A trailer wheel is built from two halves set back to back and welded airtight. This is the inboard half, without the valve. Datum: the wheel's middle plane, where the halves meet.

- The hub has a 66 mm spigot and four M12 bolts on a 100 mm circle. Its 130 mm flange bears on this half's inboard face.
- The tubeless tyre is for an 8 x 7 inch rim: bead seat about 203 mm in diameter at the flange, sloping 5 degrees, with the flange's inner face 89 mm from the datum.
- The tyre must go on with levers, over the flange.
- Wheel load is 6.7 kN with bumps; air pressure is 1.5 bar.
- 2,000 halves a year, for mud and wet.

At 2,000 a year I spin the half from 2.66 mm S355 sheet, which needs only a former. The shape opens steadily from disc to lip, so it comes off that former, and the bends follow an 8 mm radius.

The disc has a 67 mm bore for the spigot and four 13 mm holes, drilled after spinning. With its twin it puts 5.3 mm of steel under the bolts.

Next to the disc the wall forms a well of 80 to 82 mm radius, about 20 mm below the bead seat. One side of the tyre's bead drops into it while the other is levered over the flange. Inside, the well still clears the hub's flange by 12 mm. The seat rises to 101.5 mm radius, and the lip turns outwards at its edge. Powder coat follows the seam weld.

The part in FreeCAD (millimetres):

```python
"""Inner rim."""

import math

import FreeCAD as App
import Part
from FreeCAD import Vector

seat_r = 101.5
rim_half = 89
lip_r = 117
rim_t = 2.66
well = [(82, 28), (seat_r - 3, 52)]  # leads to the 5 degree bead seat
rim_bend = 8
bolt_circle = 100
wheel_hole = 13
hub_d = 66
rim_line = [(hub_d / 2 + 0.5, 0), (80, 0), *well, (seat_r, rim_half), (lip_r, rim_half), (lip_r + 4, rim_half + 6)]


def rounded_line(start, bends, end):
    """Edges from start to end through bends given as start, middle and end of arc."""
    edges = []
    for a, middle, b in bends:
        edges.append(Part.makeLine(start, a))
        edges.append(Part.Arc(a, middle, b).toShape())
        start = b
    edges.append(Part.makeLine(start, end))
    return edges


def bent_section(line, t, radius):
    """Section of a sheet that lies to the left of a line with rounded corners."""
    points = [Vector(x, 0, z) for x, z in line]
    ways = [(b - a).normalize() for a, b in zip(points, points[1:])]
    lefts = [Vector(-w.z, 0, w.x) * t for w in ways]

    # start, middle and end of each bend, on the line and on the other side of the sheet
    bends = []
    far_bends = []
    for i, corner in enumerate(points[1:-1]):
        half_angle = ways[i].getAngle(ways[i + 1]) / 2
        setback = radius * math.tan(half_angle)
        a = corner - ways[i] * setback
        b = corner + ways[i + 1] * setback
        inward = (ways[i + 1] - ways[i]).normalize()
        middle = corner + inward * (radius / math.cos(half_angle) - radius)
        middle_left = (lefts[i] + lefts[i + 1]).normalize() * t
        bends.append((a, middle, b))
        far_bends.append((b + lefts[i + 1], middle + middle_left, a + lefts[i]))

    far_start = points[0] + lefts[0]
    far_end = points[-1] + lefts[-1]
    edges = rounded_line(points[0], bends, points[-1])
    edges.append(Part.makeLine(points[-1], far_end))
    edges += rounded_line(far_end, far_bends[::-1], far_start)
    edges.append(Part.makeLine(far_start, points[0]))
    return Part.Face(Part.Wire(edges))


wheel_holes = []
for angle in (45, 135, 225, 315):
    a = math.radians(angle)
    center = Vector(math.cos(a), math.sin(a), 0) * (bolt_circle / 2)
    wheel_holes.append(Part.makeCylinder(wheel_hole / 2, rim_half, center))

rim = bent_section(rim_line, rim_t, rim_bend).revolve(Vector(0, 0, 0), Vector(0, 0, 1), 360)
result = rim.cut(wheel_holes)
Part.show(result)
```
